- Hangs a 6 kg ball launcher on the end of a table, unfastened.
- Datum: tube's axis; z 0 at the table's top; the table lies toward -y, its end at y -44 behind a 2 mm rubber pad.
- Lower tube: 50.8 outside, ends at z 10.5, M2.5 threads at 35° and 145° from +x, z -14. A 44.45 mm tube slides and turns inside it and goes on upward.
- Hand knob: M6 stud 16 long under a 12 mm hub, entering from the rear at z -7 through the lower tube. It clamps the inner tube but must not press it in by more than 1.2 mm.
- Two legs: 9.53 mm upright rods at (±30.5, -29.5), tops at z 8, tapped M6; each turns 178° by hand.
- Loads: each leg 152 N down with 18 N m of bending; the table carries 365 N.
- 1,000 a year.

Glass-filled nylon suits a part that is loaded whenever the launcher hangs, and in which steel rods turn. One moulding joins tube, legs and table.

A lip 80 mm wide and 13.5 mm high lies on the table, ribbed underneath. Even if all 365 N bore on its front edge, 23.8 mm from the ribs' root, its ribs alone would see 8.7 N m / 390 mm³, or about 22 MPa.

The legs' sockets are 35 mm deep. Their draft leaves the rod 0.9 mm of play at the mouth and 0.2 mm at the top, so it bears only near the two ends. If the pressure fades out over 5 mm at each, a moment of 18 N m / 31.7 mm gives 570 N and about 24 MPa at the edges, roughly a quarter of what damp glass-filled nylon stands. Each rod hangs by a screw and washer in a recess on top, which lets it turn.

The knob's nut drops into a pocket from above, so no thread is cut in plastic, and a V-shaped floor keeps it in line. The box round it ends at about y 37.3. The knob's hub lands there after at most 0.9 mm of pinch, within the limit.

Walls are about 3 mm, cored from below, but about 6 mm where the sides run into the tube's collar and 5 mm where they join the legs' sockets; the first mouldings must be looked at there for sinks and voids. The cross holes are drilled in a jig.

The part in CadQuery (millimetres):

```python
"""Table bracket. Heights here are 254 mm more than in the brief: the table's top is at TABLE_Z."""

import math
import cadquery as cq

SIDES = (1, -1)  # right, left


def cos(degrees):
    return math.cos(math.radians(degrees))


def sin(degrees):
    return math.sin(math.radians(degrees))


def tan(degrees):
    return math.tan(math.radians(degrees))


def polar(radius, degrees):
    return (radius * cos(degrees), radius * sin(degrees))


WALL, DRAFT = 2.5, 1
TUBE_D = 44.45
LOWER_TUBE_D = 50.8
SOCKET_R = LOWER_TUBE_D / 2 + 0.18
SEAT_R = 28.7
TABLE_Z, TABLE_EDGE = 254, -44  # top and end face of an ITTF table, 9 to 25 thick, when the robot hangs on it
BRACKET_HALF, BRACKET_FRONT, BRACKET_LOW, BRACKET_TOP, BRACKET_WALL = 40, -65, 227, 267.5, 3
LOWER_TUBE_TOP = BRACKET_TOP - BRACKET_WALL
COLLAR_R, LIP_POCKETS, LIP_PITCH = 28.1, 4, 19
BRACKET_SCREWS, BRACKET_SCREW_Z = (35, 145), 240  # degrees from +x
KNOB_Z = 247
KNOB_NUT_Y = 34
NUT_BOX_REAR, NUT_POCKET_HALF, NUT_POCKET_DEEP = KNOB_NUT_Y + 3.5, 5.05, 5.3  # for an M6 nut
PAD_T = 2
LEG_D = 9.525
LEG_X = 30.5
LEG_Y = -29.5
LEG_TOP = 262


def hole(start, along, d, depth):
    """A hole that is drilled after moulding, cutting or bending."""
    return cq.Solid.makeCylinder(d / 2, depth, cq.Vector(*start), cq.Vector(*along))


def drafted(x0, x1, y0, y1, root, tip, draft=DRAFT, radius=0.0):
    """A block that has these sizes at height root and narrows toward height tip."""
    inset = abs(tip - root) * tan(draft)

    def section(k):
        shape = cq.Sketch().rect(x1 - x0 - 2 * k, y1 - y0 - 2 * k)
        return shape.vertices().fillet(radius - k) if radius else shape

    return (
        cq.Workplane("XY", origin=((x0 + x1) / 2, (y0 + y1) / 2, root))
        .placeSketch(section(0), section(inset).moved(cq.Location(cq.Vector(0, 0, tip - root))))
        .loft(ruled=True)
    )


def peg(x, y, r, root, tip, draft=DRAFT):
    """A round boss or pocket of radius r at height root that narrows toward height tip."""
    small = r - abs(tip - root) * tan(draft)
    r1, r2 = (r, small) if tip > root else (small, r)
    return cq.Solid.makeCone(r1, r2, abs(tip - root), cq.Vector(x, y, min(root, tip)), cq.Vector(0, 0, 1))


def screw_seat(angle, z, low, top):
    """A flat on a tube's socket, for a screw at height z."""

    def section(h, w):
        face = SEAT_R + (z - 2.5 - h) * tan(0.6)
        points = [(26, -w, h), (face, -w, h), (face, w, h), (26, w, h)]
        return cq.Wire.makePolygon([cq.Vector(*p) for p in points], close=True)

    seat = cq.Solid.makeLoft([section(low, 4.6), section(top, 4.2)], True)
    return cq.Workplane(obj=seat).rotate((0, 0, 0), (0, 0, 1), angle)


BRACKET_FACE = TABLE_EDGE + PAD_T
UNDER_LIP = [(-80, BRACKET_LOW), (BRACKET_FACE, BRACKET_LOW), (BRACKET_FACE - (TABLE_Z - BRACKET_LOW) * tan(DRAFT), TABLE_Z), (-80, TABLE_Z)]
BRACKET_HOLES = [
    *(hole((*polar(SEAT_R, a), BRACKET_SCREW_Z), (*polar(-1, a), 0), 2.9, 6) for a in BRACKET_SCREWS),
    hole((0, KNOB_NUT_Y + 5, KNOB_Z), (0, -1, 0), 6.6, 17),
]


def bracket_plan(z, front, inset):
    """The bracket's outline at height z: square in front, drawn in to the collar behind."""
    half, r = BRACKET_HALF + (BRACKET_TOP - z) * tan(0.7) - inset, COLLAR_R + (BRACKET_TOP - z) * tan(0.7) - inset
    return (
        cq.Workplane("XY", origin=(0, 0, z))
        .moveTo(*polar(r, 22))
        .lineTo(half, -20 - inset / 5)
        .lineTo(half, front)
        .lineTo(-half, front)
        .lineTo(-half, -20 - inset / 5)
        .lineTo(*polar(r, 158))
        .threePointArc((0, r), polar(r, 22))
        .close()
        .val()
    )


skin = cq.Workplane(
    obj=cq.Solid.makeLoft([bracket_plan(BRACKET_LOW, BRACKET_FRONT - 4, 0), bracket_plan(BRACKET_TOP, BRACKET_FRONT, 0)], True)
)
skin = skin.cut(cq.Workplane("YZ").polyline(UNDER_LIP).close().extrude(50, both=True))  # the lip lies on the table
skin = skin.union(drafted(-8.6, 8.6, 20, NUT_BOX_REAR, BRACKET_LOW, BRACKET_TOP, 0.7, 2))  # box of the knob's nut
for a in BRACKET_SCREWS:
    skin = skin.union(screw_seat(a, BRACKET_SCREW_Z, BRACKET_LOW, BRACKET_SCREW_Z + 6))


NUT_FLOOR = KNOB_Z - NUT_POCKET_HALF / cos(30)


def nut_pocket():
    """The knob's nut drops in from above, and lies in a V that keeps it in line with the hole."""
    side = NUT_FLOOR + 8 * tan(30)
    vee = (
        cq.Workplane("XZ")
        .polyline([(0, NUT_FLOOR), (8, side), (8, BRACKET_TOP), (-8, BRACKET_TOP), (-8, side)])
        .close()
        .extrude(-2 * KNOB_NUT_Y)
    )
    return drafted(
        -NUT_POCKET_HALF, NUT_POCKET_HALF, KNOB_NUT_Y - NUT_POCKET_DEEP, KNOB_NUT_Y, NUT_FLOOR, BRACKET_TOP, -0.55
    ).intersect(vee)


w, bore = BRACKET_WALL, SOCKET_R
room = cq.Workplane(
    obj=cq.Solid.makeLoft([bracket_plan(BRACKET_LOW, BRACKET_FACE + w, w), bracket_plan(LOWER_TUBE_TOP, BRACKET_FACE + w + 0.7, w)], True)
)
room = room.cut(peg(0, 0, bore + w + 0.2, LOWER_TUBE_TOP, BRACKET_LOW, 0.6))
room = room.cut(drafted(-50, 50, -5, 50, LOWER_TUBE_TOP, BRACKET_LOW, 0.7))
for s in SIDES:  # sockets of the legs
    room = room.cut(peg(s * LEG_X, LEG_Y, 8.1, LOWER_TUBE_TOP, BRACKET_LOW, 0.7))
    room = room.cut(
        drafted(s * LEG_X - 3 + 7 * s, s * LEG_X + 3 + 7 * s, LEG_Y - 6.2, LEG_Y + 6.2, LOWER_TUBE_TOP, BRACKET_LOW, 0.7)
    )  # joined fully to the side
    room = room.cut(peg(s * LEG_X, LEG_Y, 8.9, LOWER_TUBE_TOP, LEG_TOP - WALL, 1))

bracket = skin.cut(room)
for x, y in ((-LEG_X, LEG_Y), (0, -26.5), (LEG_X, LEG_Y)):  # ribs to the face that bears on the table's edge
    bracket = bracket.union(drafted(x - 1.4, x + 1.4, BRACKET_FACE + 1, y, LOWER_TUBE_TOP + 1, BRACKET_LOW + 1, 0.6))
for k in range(LIP_POCKETS):  # ribbed pockets under the lip
    x, half = (k - (LIP_POCKETS - 1) / 2) * LIP_PITCH, LIP_PITCH / 2 - 1.1
    bracket = bracket.cut(drafted(x - half, x + half, BRACKET_FRONT + 1.8, BRACKET_FACE - 0.5, TABLE_Z, LOWER_TUBE_TOP, 1, 1.5))
bracket = bracket.cut(
    cq.Workplane("XZ")
    .polyline([
        (0, BRACKET_LOW), (bore + 0.9, BRACKET_LOW), (bore + 0.35, BRACKET_LOW + 0.8), (bore, LOWER_TUBE_TOP), (TUBE_D / 2 + 0.3, LOWER_TUBE_TOP),
        (TUBE_D / 2 + 0.3, BRACKET_TOP - 0.8), (TUBE_D / 2 + 1, BRACKET_TOP), (0, BRACKET_TOP),
    ])
    .close()
    .revolve(360, (0, 0, 0), (0, 1, 0))
)
bracket = bracket.cut(nut_pocket())
bracket = bracket.cut(drafted(-5.3, 5.3, KNOB_NUT_Y - 5, KNOB_NUT_Y + 0.5, BRACKET_LOW, NUT_FLOOR - w))  # cored out under the nut
for s in SIDES:
    bracket = bracket.cut(peg(s * LEG_X, LEG_Y, LEG_D / 2 + 0.45, BRACKET_LOW, LEG_TOP, 0.56))
    bracket = bracket.cut(peg(s * LEG_X, LEG_Y, 6.4, BRACKET_TOP, LEG_TOP, 1))
for h in BRACKET_HOLES:
    bracket = bracket.cut(h)

result = bracket
```
